On the remote of a toy drone, four trim keys sit in a round cluster. One part should serve all four. Heights are from the remote's back; positions from the cluster's centre.
1. Circuit board: top at 24 mm.
2. Four switches, 8.4 mm from the centre at 0, 90, 180 and 270 degrees. Their buttons top out at 26.5 mm and travel 0.25 mm.
3. The case's face lies between 34.5 and 37 mm. Its opening has a radius of 11.9 mm, crossed at 45 degrees by bars 1.3 mm wide, with a ring from 3.7 to 5 mm radius round a central hole. The corners of the four key openings are rounded to 0.9 mm.
4. Under the face there is room to a radius of 13.4 mm.
5. A press closes one switch only, and no key may jam.
6. It goes into the face from behind, before the board, and can't fall out forward.

If the whole cluster sank under a press, it would close several switches. So it rocks instead: a rounded 2.2 mm pivot under the hub stands on the board, and a pressed key goes down while the opposite one rises. Travel of 0.25 mm at 8.4 mm is a tilt of 1.7 degrees.

That tilt moves the keys' tops sideways by 12.7 x 0.25 / 8.4 = 0.38 mm, so each key is drawn in by 0.4 mm from its opening. The sides also lean in by 1 degree. A 2.2 mm post under each key ends on its switch's button.

Keys and hub stand on one plate, 25.4 mm across and 1.1 mm thick. It is wider than the opening, so the face traps it, with 0.7 mm above it for rocking. The keys rise 0.8 mm out of the face and are hollow with 1 mm walls, so most of each top doesn't sink. Above the posts and the pivot it will: they are 2.4 mm thick where they meet a top of 1.1 mm, about twice its thickness, and leave shallow marks. A matt texture on the tops makes these hard to see.

It is moulded in red ABS, parted under the plate, without slides.

CAD program (build123d, mm):

```python
"""Key pad. Four keys and a hub on one plate. It rocks on a pivot under the hub, so a key closes only its own switch."""

import math
from build123d import *

DRAFT = 0.7
PAD_R = 11.9
PAD_HUB = 3.7
PAD_SPOKE = 1.3
KEY_TOP = 37.8
KEY_PLAY = 0.4
RADIO_BOARD = (104, 54, 1.6)
RADIO_Z = 22.4
KEY_REACH = 8.4
KEY_SWITCH = (4.2, 3.2, 1.8, 2.5)
KEY_PLATE_Z = (32.7, 33.8)
KEY_WALL, KEY_FILLET = 1, 0.5
KEY_POST = 2.2


def tan(degrees):
    return math.tan(math.radians(degrees))


def polar(r, degrees):
    return r * math.cos(math.radians(degrees)), r * math.sin(math.radians(degrees))


def post(x, y, d, z0, z1, draft=DRAFT):
    """A round boss or pin of diameter d at z0 that widens toward z1."""
    plane = Plane((x, y, z0), x_dir=(0.6, 0.8, 0), z_dir=(0, 0, z1 - z0))
    high = abs(z1 - z0)
    return Solid.make_cone(d / 2, d / 2 + high * tan(draft), high, plane) if draft else Solid.make_cylinder(d / 2, high, plane)


def key_outlines(inset, corner=0.3):
    """The four keys of a pad and its hub, as the front shell leaves them open, drawn in by inset."""
    with BuildSketch() as keys:
        Circle(PAD_R - inset)
        Circle(PAD_HUB + PAD_SPOKE + inset, mode=Mode.SUBTRACT)
        for angle in (45, -45):
            Rectangle(30, PAD_SPOKE + 2 * inset, rotation=angle, mode=Mode.SUBTRACT)
        fillet(keys.vertices(), max(0.9 - inset, corner))
        Circle(PAD_HUB - inset)
    return keys.sketch


def keys(inset, z0, z1, corner=0.3):
    """The keys as drafted solids: their size at z0, narrowing up to z1."""
    low, high = key_outlines(inset, corner).faces(), key_outlines(inset + (z1 - z0) * tan(1), corner).faces()
    return [Solid.make_loft([a.outer_wire().translate((0, 0, z0)), high.sort_by_distance(a.center())[0].outer_wire().translate((0, 0, z1))], ruled=True) for a in low]


SWITCH_TOP, PAD_PIVOT = RADIO_Z + RADIO_BOARD[2] + KEY_SWITCH[3], RADIO_Z + RADIO_BOARD[2] + KEY_POST / 2
KEY_PLACES = [polar(KEY_REACH, 90 * k) for k in range(4)]

low, high = KEY_PLATE_Z
with BuildPart() as key_pad:
    add(post(0, 0, 2 * PAD_R + 1.6, low, high, 0))
    add(keys(KEY_PLAY, high - 0.1, KEY_TOP))
    chamfer(key_pad.edges().group_by(Axis.Z)[-1], 0.25)
    fillet([edge for wire in key_pad.faces().filter_by(Plane.XY).group_by(Axis.Z)[1][0].inner_wires() for edge in wire.edges()], KEY_FILLET)
    with BuildPart(mode=Mode.SUBTRACT) as hollows:
        add(keys(KEY_PLAY + KEY_WALL, low, KEY_TOP - 1.1, KEY_FILLET + 0.1))
        fillet(hollows.edges().group_by(Axis.Z)[-1], KEY_FILLET)
    add([post(x, y, KEY_POST, SWITCH_TOP, KEY_TOP - 0.8, 0.5) for x, y in KEY_PLACES])
    with BuildSketch(Plane.XZ):  # the pivot, which stands on the board
        with BuildLine():
            r = KEY_POST / 2
            CenterArc((0, PAD_PIVOT), r, -90, 90)
            Polyline((r, PAD_PIVOT), (r + 0.12, KEY_TOP - 0.8), (0, KEY_TOP - 0.8), (0, PAD_PIVOT - r))
        make_face()
    revolve(axis=Axis.Z)

result = key_pad.part
```
